Magnets on a fan's hub turn a stirring bar in a vial above. Spacers set the distance.
- Datum: the fan's top face, 40 x 40 mm.
- The magnets rise 2.5 mm above it and sweep a circle of 21 mm at up to 1,500 rpm.
- The vial's holder, 45 mm square, must sit 4 mm above the face. Two equal spacers make up that height.
- Two 4-40 screws pass at (-16, 16) and (16, -16) from the axis and clamp with 260 N each.
- The spacers may not be magnetic or conduct.
- 1,280 a year.

Flat, parallel and non-magnetic is all this part has to be, so it is cut by laser from 2 mm acrylic sheet, with the sheet's own faces as the bearing faces. Two make 4 mm and leave 1.5 mm over the magnets. One alone would let them strike the holder, so a pair is the least.

The outline is 42 mm square with 2 mm corners, which covers the fan's whole frame. The 30 mm bore clears the magnets' circle by 4.5 mm all round. It also leaves material around the two 3.2 mm screw holes, where the clamping force passes. Metal sheet would brake the magnets with eddy currents; acrylic doesn't.

CAD program (CadQuery, mm):

```python
"""Spacer."""

import cadquery as cq

UNC4_CLEAR = 3.2
BASE_Y = 42
FAN_P = 32
STACK_HOLES = [(-FAN_P / 2, FAN_P / 2), (FAN_P / 2, -FAN_P / 2)]
SPACER_T = 2
SPACER_BORE = 30

spacer = (
    cq.Workplane("XY")
    .rect(BASE_Y, BASE_Y)
    .extrude(SPACER_T)
    .edges("|Z")
    .fillet(2)
    .faces(">Z")
    .workplane(origin=(0, 0, SPACER_T))
    .hole(SPACER_BORE)
    .pushPoints(STACK_HOLES)
    .hole(UNC4_CLEAR)
)

result = spacer
```
